- Design the hand nut that clamps a folding drone arm. It is tightened before a flight and run right off for packing.
- It works on an M4 x 0.7 stainless screw that points down out of a carbon plate. The screw stands 9 mm out, and its thread begins level with the plate's face. The screw cannot turn, and a nylon patch on its thread keeps the nut from running off in flight.
- Torque: 1 N m by bare or gloved fingers, for a clamping force of about 1,250 N against the plate.
- The thread must stand repeated use.
- Room: the next knob's screw is 36.5 mm away. Another plate lies 22 mm below the first, its edge 12.5 mm from the screw's axis.
- Outdoors, −10 to 40 °C.
- 24,000 a year.

Fingers want a large soft-edged grip and the screw wants a metal thread. I mould PA6-GF30 over a flanged brass M4 insert, 8 mm long. The insert's 7.5 mm flange bears on the carbon, so the clamping force never goes through plastic.

The head is 19 mm across with six flutes; 1 N m then takes about 53 N at the rim on each side. Sharp flutes would bite into bare fingers under that push, so their twelve edges are rounded by 0.8 mm. Where the rounding runs out on the rim, a bend of only 19° is left. The head sits on an 8.5 mm neck, 9 mm below the plate, where fingers reach round it. The knob is 15.5 mm high in all, within the 22 mm of room when tight. To leave the screw it drops 9 mm more, to 24.5 mm, and passes the other plate's edge with 3 mm to spare. The screw's way is open to the end, so the screw never bottoms. The nut has no lock of its own, and the screw's nylon patch wears each time the nut is run off. Once the nut spins along the thread without drag, the screw must be replaced before the next flight.

A solid head would sink and cool slowly. A groove 4 mm deep cores it from the neck's side, out of sight, and leaves 1.4 mm to the flutes. The mould parts under the head, and the insert stands on a pin in the core. The screw's way beyond the insert needs a second pin, from the head's side, as no 4.3 mm pin passes an M4 thread. That way widens from 4.3 mm at the insert to 4.46 mm at the open end, so that the pin draws out; a taper the other way would lock it in.

The part in CadQuery (millimetres):

```python
"""Knob. A lobed thumb nut. The insert's flange bears on the plate at z = 0, and z runs away from the plate, which is down in use."""

import math

import cadquery as cq

M4_HOLE = 4.3
KNOB_D, KNOB_H, KNOB_HEAD_H, KNOB_NECK_D, KNOB_LOBES, KNOB_FLUTE_D = 19, 15.5, 6.5, 8.5, 6, 5
KNOB_INSERT_D = 5
KNOB_INSERT_L = 8
KNOB_FLANGE_T = 0.8
FLUTE_EDGE_R = 0.8


def turned(profile):
    """The solid that (radius, z) points sweep about Z."""
    return cq.Workplane("XZ").polyline(profile).close().revolve(360, (0, 0, 0), (0, 1, 0))


def knob_hollows():
    """The insert's seat, the screw's way through, and a groove that cores the head from the hidden side."""
    neck, seat, bore = KNOB_H - KNOB_HEAD_H, KNOB_INSERT_D / 2, M4_HOLE / 2
    inner, outer = KNOB_NECK_D / 2 + 0.2, KNOB_D / 2 - 3.2
    return [turned([(0, 0), (seat, 0), (seat, KNOB_INSERT_L), (bore, KNOB_INSERT_L), (bore + 0.08, KNOB_H), (0, KNOB_H)]),
            turned([(inner, neck), (outer, neck), (outer - 0.1, KNOB_H - 2.5), (inner + 0.1, KNOB_H - 2.5)])]


def knob_flute():
    """What a flute takes from the head, with its two edges rounded for the fingers. It stands on the flute's axis, and x points away from the knob's."""
    r = KNOB_FLUTE_D / 2
    # The rounding runs out on this flat, which meets the rim at 19 degrees.
    flat = -1.2
    # Centre of the rounding, and the point where it meets the flute's circle
    cx = flat - FLUTE_EDGE_R
    cy = math.sqrt((r + FLUTE_EDGE_R) ** 2 - cx ** 2)
    tx, ty = cx * r / (r + FLUTE_EDGE_R), cy * r / (r + FLUTE_EDGE_R)
    plan = (
        cq.Workplane("XY")
        .moveTo(flat, KNOB_FLUTE_D)
        .lineTo(flat, cy)
        .tangentArcPoint((tx, ty), relative=False)
        .threePointArc((-r, 0), (tx, -ty))
        .tangentArcPoint((flat, -cy), relative=False)
        .lineTo(flat, -KNOB_FLUTE_D)
        .lineTo(flat + KNOB_FLUTE_D, -KNOB_FLUTE_D)
        .lineTo(flat + KNOB_FLUTE_D, KNOB_FLUTE_D)
        .close()
        .val()
    )
    # The flute widens by 0.9 degrees towards the top.
    top = plan.offset2D(KNOB_HEAD_H * math.tan(math.radians(0.9)), "intersection")[0]
    return cq.Solid.makeLoft([plan, top.moved(cq.Location((0, 0, KNOB_HEAD_H)))], True)


neck = KNOB_H - KNOB_HEAD_H
flute = knob_flute()
flutes = (
    cq.Workplane("XY", origin=(0, 0, neck))
    .polarArray(KNOB_D / 2 + 0.7, 30, 360, KNOB_LOBES)
    .eachpoint(lambda loc: flute.moved(loc), useLocalCoordinates=True)
)
knob = (
    turned([(0, KNOB_FLANGE_T), (KNOB_NECK_D / 2, KNOB_FLANGE_T), (KNOB_NECK_D / 2 + 0.2, neck), (KNOB_D / 2, neck), (KNOB_D / 2 - 0.1, KNOB_H - 1), (KNOB_NECK_D / 2, KNOB_H), (0, KNOB_H)])
    .edges("%CIRCLE")
    .edges(">>Z[-2]")
    .fillet(0.8)
    .cut(flutes)
)
for hollow in knob_hollows():
    knob = knob.cut(hollow)

result = knob
```
